Two tube sleeves hang in this part, which itself swings between two pockets of a centrifuge rotor. The datum is the middle of its pivot axis.

- Pockets: round seats 13 mm across, back walls 36.5 mm to each side, 3 mm corner radius. The pocket faces come as near as 28.5 mm.
- Sleeves: 32 mm outside, centred 19 mm to each side of the pivot axis, square to it. Each hangs by a bead whose underside slopes at 30° and measures 33.4 mm across at 7.75 mm above the datum.
- At 4,100 rpm each sleeve pulls 3.1 kN along its axis. With the part's own mass, allow 4.8 kN per pocket, below half of yield.
- It must turn freely through 90° on grease, and go back after washing either way up.
- It is autoclaved at 121 °C.
- Quantity: 4,000 a year.

This is a short beam with two large holes in it, so the metal between the holes decides the design. Holes of 32.3 mm leave a web of 5.7 × 15.5 mm, where I estimate 320 MPa. Forged 17-4PH, aged to 1,000 MPa yield, carries that with a factor of three.

The outline is two 42 mm rings joined by a bar, with 9 mm radii where they meet. The die parts at mid-height, through the trunnions, with 4° of draft each way. Faces, holes and trunnions are then machined.

The trunnions are 12.7 mm across, for 0.3 mm of play, and end 0.3 mm short of each back wall. Bending at their roots is about 96 MPa (4,800 N × 4 mm / 201 mm³), before the stress rise at the 0.8 mm radius. Their 3 mm end corners follow the pockets. Both faces have the 30° countersink, so either may be on top.

CAD program (build123d, mm):

```python
"""Carrier."""

from math import hypot
from build123d import *

BREAK = 0.5
DRAFT = 4
EDGE_R = 1.5
ARM_H = 16
WEB_T = 4
POCKET_W = 13
POCKET_BACK = 36.5
POCKET_R = 3  # the ball mill's radius
PLAY = 0.3
PITCH = 38  # the web between the seats takes most of the bending at speed
RING_D, CARRIER_H, SEAT_D = 42, 15.5, 32.3
SINK_D, SINK_SLOPE = 33.4, 30  # the beads' seats, on both faces, so that it hangs either way up
SHOULDER_W, SHOULDER_Y, WAIST_R = 15, 27, 9
TRUNNION_ROOT_R = 0.8
PARTING = WEB_T / 2 - ARM_H
WELLS = (-PITCH / 2, PITCH / 2)
TRUNNION_D, TRUNNION_Y = POCKET_W - PLAY, POCKET_BACK - PLAY


def drawn(sketch, start, to, parting=PARTING, draft=DRAFT, mode=Mode.ADD):
    """Extrudes a sketch from one height to another. It has its own size at the parting, and narrows on its way."""
    solid = Solid.extrude(sketch.face().moved(Pos(Z=start)), (0, 0, to - start))
    sides = solid.faces() - solid.faces().filter_by(Axis.Z)
    add(solid.draft(sides, Plane((0, 0, parting), z_dir=(0, 0, to - start)), draft), mode=mode)


def corners(sketch, *distances):
    """The corners of a sketch that lie so far from its origin."""
    return sketch.vertices().filter_by(lambda v: any(abs(Vector(v).length - d) < 0.01 for d in distances))


def level_edges(part, z):
    return part.edges().filter_by(lambda e: abs(e.center().Z - z) < 0.01)


def carrier_forging(reach, height=CARRIER_H, edge_r=EDGE_R):
    """Two rings and the bar between them, out to y = reach on each side."""
    with BuildSketch() as plan:
        with GridLocations(PITCH, 0, 2, 1):
            Circle(RING_D / 2)
        RectangleRounded(SHOULDER_W, 2 * reach, edge_r + 2 * BREAK)
        fillet([v for v in plan.vertices() if abs(v.X) < PITCH / 2 and abs(v.Y) < RING_D / 2], WAIST_R)
    with BuildPart() as forging:
        drawn(plan.sketch, 0, height / 2, parting=0)
        fillet(level_edges(forging, height / 2), edge_r)
        mirror(about=Plane.XY)
    return forging.part


forging, r = carrier_forging(TRUNNION_Y + EDGE_R), TRUNNION_D / 2
with BuildPart() as carrier:
    add(forging)
    with BuildSketch() as turned:
        Rectangle(RING_D + PITCH, 2 * SHOULDER_Y, align=(Align.MIN, Align.CENTER))
        Rectangle(r, 2 * TRUNNION_Y, align=(Align.MIN, Align.CENTER))
        fillet(corners(turned, hypot(r, TRUNNION_Y)), POCKET_R)
        fillet(corners(turned, hypot(r, SHOULDER_Y)), TRUNNION_ROOT_R)
    revolve(axis=Axis.Y, mode=Mode.INTERSECT)
    with Locations(Rot(), Rot(Y=180)), Locations(*[(x, 0, CARRIER_H / 2) for x in WELLS]):
        CounterSinkHole(SEAT_D / 2, SINK_D / 2, counter_sink_angle=180 - 2 * SINK_SLOPE)

result = carrier.part
```
